A vacuum chamber's lift-off door has two quarter-turn locks, worked by fingers. Each has a stem that stays in the door; 60 a year. Datum: door's front face on the lock's axis; z outward, mm.

- Door: 20 thick, bore 10. From the front, a well 16 across holds a spring that pushes the knob outward with 40 N.
- Knob: underside at z 1.5, with a socket 2.5 deep and 8.05 across flats, held by a central M5 screw.
- Keeper in the chamber: a slotted web from z -22 to -27. A cross pin, 4 x 16, turns behind it.
- Ball catch in that web at z -25.5: ball 3, stroke 0.9. It must hold the unlocked door, also when the seal pushes it out by 1.
- Between door and keeper 2 are free.

The stem has to turn, pull and stay captive, all about one axis. It is turned from 304 bar to 9.8 across and 37.5 long; the mill adds only two flats and the hole for the pin.

A collar of 16 x 1.5 lies behind the door. With the door off, the spring pulls it against the door's back, so the stem can't fall out; with the door on, it fits into the 2 mm gap.

The pin's hole is 3.98 across for a press fit, centred at z -29, so that the pin bears on the web's rear face at -27.

For the catch there is a neck, 8.2 across, with 45° flanks over which the ball rides when the door is pulled. The neck runs 1 further toward the tip, so the ball stays in it while the seal lifts the door.

At the front, flats 8 apart carry the knob's torque, and the M5 thread only holds it on.

CAD program (build123d, mm):

```python
"""Lock stem. Stem of a captive quarter-turn lock; z = 0 is the door's face, and its collar lies behind the door."""

from build123d import *

RIGHT = (1, 0, 0)
AFT = (0, 1, 0)
UP = (0, 0, 1)
STAND, HANG = (Align.CENTER, Align.CENTER, Align.MIN), (Align.CENTER, Align.CENTER, Align.MAX)
PITCH = {3: 0.5, 4: 0.7, 5: 0.8, 6: 1, 8: 1.25, 10: 1.5, 16: 2}
DOWEL_GRIP = 0.02
DOOR_T = 20
LOCK_HEAD_T = 8
LOCK_BORE = 10
LOCK_LIFT = 1.5
KEEPER_SUNK = 2
KEEPER_WEB = 5
LOCK_STEM = LOCK_BORE - 0.2
LOCK_PIN = 4
LOCK_PIN_L = 16
LOCK_FLATS = 8
LOCK_SOCKET = 2.5
LOCK_COLLAR = 16
LOCK_COLLAR_T = 1.5
LOCK_PIN_DEEP = DOOR_T + KEEPER_SUNK + KEEPER_WEB + LOCK_PIN / 2
CATCH_DEEP = 3.5
CATCH_NECK = 8.2
CATCH_PLAY = 1


def at(point, way=UP, across=None):
    """A place whose z points along way, and its x along across."""
    return Plane(point, x_dir=across or (AFT if way[0] else RIGHT), z_dir=way).location


def half_section(*points):
    """The sketch of a turned piece, from (radius, z) points."""
    with BuildSketch(Plane.XZ) as sketch:
        Polygon(*points, align=None)
    return sketch.sketch


def rod(d, low, high, mode=Mode.ADD):
    with Locations((0, 0, low)):
        Cylinder(d / 2, high - low, align=STAND, mode=mode)


def bore(d, depth):
    """A blind hole from each current place along its -z."""
    Cylinder(d / 2, depth, align=HANG, mode=Mode.SUBTRACT)


def tapped(d, depth, pitch=None):
    """A blind thread, with the core hole running on below it."""
    pitch = pitch or PITCH[d]
    bore(d, depth)
    bore(round(d - pitch, 1), depth + 2 * pitch)


CATCH_Z = -DOOR_T - KEEPER_SUNK - CATCH_DEEP
CATCH_FLOOR = (CATCH_Z - CATCH_PLAY - 0.7, CATCH_Z + 0.7)  # of the stem's neck, between flanks of 45 degrees

stem, collar, tip, top = LOCK_STEM / 2, -DOOR_T - 0.05, -LOCK_PIN_DEEP - 4.5, LOCK_LIFT + LOCK_SOCKET
neck, flank, (low, high) = CATCH_NECK / 2, (LOCK_STEM - CATCH_NECK) / 2, CATCH_FLOOR
with BuildPart() as lock:
    revolve(half_section((0, tip), (stem - 1, tip), (stem, tip + 2), (stem, low - flank), (neck, low), (neck, high), (stem, high + flank),
                         (stem, top), (0, top)), Axis.Z)
    rod(LOCK_COLLAR, collar - LOCK_COLLAR_T, collar)
    with Locations((0, 0, LOCK_LIFT - 0.2)), GridLocations(0, 2 * LOCK_FLATS, 1, 2):
        Box(LOCK_STEM, LOCK_FLATS, LOCK_HEAD_T, align=STAND, mode=Mode.SUBTRACT)
    with Locations((0, 0, top)):
        tapped(5, 10)
    with Locations(at((0, 0, -LOCK_PIN_DEEP), RIGHT)):
        Cylinder((LOCK_PIN - DOWEL_GRIP) / 2, LOCK_PIN_L, mode=Mode.SUBTRACT)

result = lock.part
```
